- Corner post of a machine guard, from 100 above the floor to 2,350. Heights below are from its lower end, offsets from its centre.
- Foot plate below: 80 x 80, four M8 screws at ±20.
- Rails to the right, 20 forward of centre, at heights 150 and 2,230; an 80 high sill at 770 with two screws, 20 above and below.
- Rails to the rear, 20 left of centre, at 150, 640 and 1,730.
- Each rail end carries an M8 button screw, to be caught by the post and tightened with a key.
- Front panel: M6 screws 3 left of centre, at 1,546, 1,770, 1,994 and 2,218; M4 screws 20 left of centre, at 1,577, 1,782, 1,987 and 2,192.
- Side panes: clips on the rear face, 20 left of centre, between the rails.
- Door guide, door cylinder, light curtain and its cover fix 20 off centre on the four faces, at heights set during assembly.
- A 6 mm cable in a bush passes front to rear, 20 right of centre, at 855.
- Indoors. 20 a year.

So many things fix to this post, some at heights found only in assembly, that slots beat drilled holes. Stock 80 x 80 profile in 6063-T6 has two slots on each face, 20 off centre, exactly where the neighbours lie. A welded steel tube would need a bracket or thread for each of them.

The post is sawn to 2,250, drilled, tapped and anodised. The rails' screw heads slide in behind the slots' lips. Seven 7 mm holes right through the post let a key reach them: four across for front rails and sill, three from front to rear for the side rails.

Four cores at the lower end are tapped M8, 20 deep, for the foot plate. The front panel's M4 screws take nuts in a slot. Its M6 screws fall between the slots, so they have their own threads through the 9 mm wall. A 7.8 hole takes the cable's bush.

The part in CadQuery (millimetres):

```python
"""Left front post."""

import cadquery as cq

GRID, LIP, POST_WALL = 40, 4.5, 9
GUARD_HALF = 675
GUARD_TOP = 1850
POST_TOP = 2350
POST_Z0 = 100
POST_X = GUARD_HALF - GRID
LOW_RAIL_Z, TOP_RAIL_Z, SILL_Z, HEAD_RAIL_Z = 250, GUARD_TOP - GRID / 2, 870, POST_TOP - GRID / 2
MID_RAIL_Z = {-1: 740, 1: 655}
CURTAIN_WAY_Z, CURTAIN_WAY_D = 955, 7.8
FASCIA_SCREW_X = 638
FASCIA_SCREW_Z = [1646 + 224 * k for k in range(4)]
CORE = {8: 6.8}


def row(pitch, count, middle=0):
    return [middle + pitch * (k - (count - 1) / 2) for k in range(count)]


def slotted_section(cols, rows):
    """Profile of cols x rows cells of 40, with a slot 8 in each outer face and an M8 core in each cell."""
    w, h = cols * GRID / 2, rows * GRID / 2
    half = [(4.1, 0), (4.1, LIP), (10, LIP), (10, 7.3), (5, 12.3)]
    slot = [*half, *[(-u, v) for u, v in half[::-1]], half[0]]
    places = [
        cq.Location((0, 0, 0), (0, 0, 1), turn) * cq.Location((u, -out, 0))
        for turn, count, out in ((0, cols, h), (90, rows, w), (180, cols, h), (270, rows, w))
        for u in row(GRID, count)
    ]
    section = (
        cq.Sketch()
        .rect(2 * w, 2 * h)
        .vertices()
        .fillet(3)
        .reset()
        .push(places)
        .polygon(slot, mode="s")
        .reset()
        .rarray(GRID, GRID, cols, rows)
        .circle(CORE[8] / 2, mode="s")
        .reset()
        .rarray(2 * (w - 5), 2 * (h - 5), 2, 2)
        .rect(5, 5, mode="s")
        .reset()
    )
    if rows == 2:
        end = [(w - 13.3, -12.3), (w - POST_WALL, -8), (w - POST_WALL, 8), (w - 13.3, 12.3)]
        for turn in (0, 90)[:cols]:
            section = section.polygon([*end, *[(-u, -v) for u, v in end], end[0]], turn, mode="s")
    return section


side = -1

piece = cq.Workplane("XY").placeSketch(slotted_section(2, 2)).extrude(POST_TOP - POST_Z0)
piece = piece.cut(cq.Workplane("XY").rarray(GRID, GRID, 2, 2).circle(8 / 2).extrude(20))

beside = cq.Plane.named("YZ", origin=(GRID, 0, -POST_Z0))
facing = cq.Plane.named("XZ", origin=(0, -GRID, -POST_Z0))

piece = piece.cut(
    cq.Workplane(beside)
    .pushPoints([(-GRID / 2, z) for z in (LOW_RAIL_Z, SILL_Z - GRID / 2, SILL_Z + GRID / 2, HEAD_RAIL_Z)])
    .circle(7 / 2)
    .extrude(-2 * GRID)
)
piece = piece.cut(
    cq.Workplane(facing)
    .pushPoints([(side * GRID / 2, z) for z in (LOW_RAIL_Z, MID_RAIL_Z[side], TOP_RAIL_Z)])
    .circle(7 / 2)
    .extrude(-2 * GRID)
)
piece = piece.cut(
    cq.Workplane(facing)
    .pushPoints([(-side * GRID / 2, CURTAIN_WAY_Z)])
    .circle(CURTAIN_WAY_D / 2)
    .extrude(-2 * GRID)
)
piece = piece.cut(
    cq.Workplane(facing)
    .pushPoints([(side * (FASCIA_SCREW_X - POST_X), z) for z in FASCIA_SCREW_Z])
    .circle(6 / 2)
    .extrude(-POST_WALL)
)

result = piece
```
